A drone's folding arm needs a piece that keeps it in its hinge and clicks it open and shut. The arm's 8 mm journal comes up through an 8.2 mm hole in an ABS deck, into a well of 5.4 mm radius. Seen from above, with the open arm along x, the journal has cored screw holes at (±2.6, 0), 1.2 mm pegs at (-0.9, 2.3) and (0.9, -2.3), and a 2.1 mm wire passage in the middle. The arm folds 110° anticlockwise. Two of a drone's four arms are its mirror image, and take the same piece turned over. The well's wall has V-notches, 6 mm from the axis, at 38° and 218°, and shallow scoops, 5.75 mm deep from the axis and 4.4 mm in radius, at 180° and 0°. The arm must be pressed on its open stop against 4 mN m from the rotor, and shut against 6 mN m of its own weight. A hard landing loads one edge with 80 N against the deck. At four a drone, that makes 800,000 a year.

Retainer and spring can be one piece if the plastic springs well and slides on ABS, so it is moulded in acetal, 3 mm thick. Two screws hold it, and two half-round recesses in the edges of its middle bar fit the journal's pegs and take the torque.

Two curved fingers carry noses at 48° and 228°, 10° short of the notches when the arm is open. The noses therefore rest on the notch flanks and keep pressing the arm on its stop. Folded, they stand 22° short of the scoops and press it shut in the same way.

Each nose reaches 5.8 mm, so it bends 0.4 mm in the 5.4 mm well. Over a finger about 8 mm long and 1.5 mm thick that is 3 x 1.5 x 0.4 / (2 x 8²) = 1.4 % strain during the swing. Open, the noses sit at the top of the flanks and stay bent by 0.3 to 0.4 mm, which is 1.1 to 1.4 %, so the drone should be stored folded. Folded, the bend eases to about 0.2 mm, so the spring doesn't tire in storage. The fingers trail as the arm folds and can't dig in. The torques, and the edge under 80 N, are to be tested.

The model, in OpenSCAD:

```openscad
/* Hinge disc. Keeps an arm in its well. Its two spring fingers trail as the arm folds, so that their noses can't dig in. */

$fn = 96;

PLAY = 0.1;  // a side, between mouldings
CLEAR_D = 1.6;
WIRE_BORE_D = 2;
DISC_SCREW_X = 2.6;
WELL_R = 5.4;
DISC_R = 5.25;
DISC_H = 3;
DISC_BAR = 2.2;
FINGER_T = 1.5;
FINGER_TAPER = 0.4;
FINGER_GAP = 1.15;
FINGER_ROOT = 149;  // a slit frees each finger round to this angle, beside the screw
FINGER_SLIT = 1;
KEY = [-0.9, 2.3];  // two pegs on the journal take the disc's torque, and let it seat one way up only
KEY_D = 1.2;
CLICK_ANGLE = 48;  // the nose, ahead of the arm in the way that it folds
CLICK_W = 0.8;
CLICK_REACH = 5.8;

function polar(r, degrees) = r * [cos(degrees), sin(degrees)];

module slit() {
    r = DISC_R - FINGER_T;
    intersection() {
        difference() {
            circle(r);
            circle(r - FINGER_SLIT);
        }
        polygon([[0, 0], polar(2 * DISC_R, 90), polar(2 * DISC_R, FINGER_ROOT)]);
    }
    for (a = [90, FINGER_ROOT])
        rotate(a) translate([r - FINGER_SLIT / 2, 0]) circle(d = FINGER_SLIT);
}

module slot() {
    difference() {
        translate(polar(FINGER_TAPER, CLICK_ANGLE)) circle(DISC_R - FINGER_T);
        translate([-DISC_R, DISC_BAR - 2 * DISC_R]) square(2 * DISC_R);
    }
    translate(polar(FINGER_TAPER, CLICK_ANGLE)) slit();
    translate([0, DISC_BAR]) square([DISC_R, FINGER_GAP]);
    translate(KEY) circle(d = KEY_D + PLAY);
}

module nose() {
    hull()
        for (x = [CLICK_REACH - 0.9 * CLICK_W, CLICK_REACH - CLICK_W / 2])
            translate([x, 0]) circle(d = CLICK_W);
}

module profile() {
    difference() {
        union() {
            difference() {
                circle(DISC_R);
                for (a = [0, 180]) rotate(a) slot();
            }
            for (a = [0, 180]) rotate(CLICK_ANGLE + a) nose();
        }
        circle(d = WIRE_BORE_D);
        for (x = [-DISC_SCREW_X, DISC_SCREW_X])
            translate([x, 0]) circle(d = CLEAR_D);
    }
}

// Lead-ins of the noses, on both faces
module lead_ins() {
    r = WELL_R + 0.1;
    rotate_extrude()
        polygon([[0, 0], [r, 0], [r + DISC_H / 2, DISC_H / 2], [r, DISC_H], [0, DISC_H]]);
}

intersection() {
    linear_extrude(DISC_H) profile();
    lead_ins();
}
```
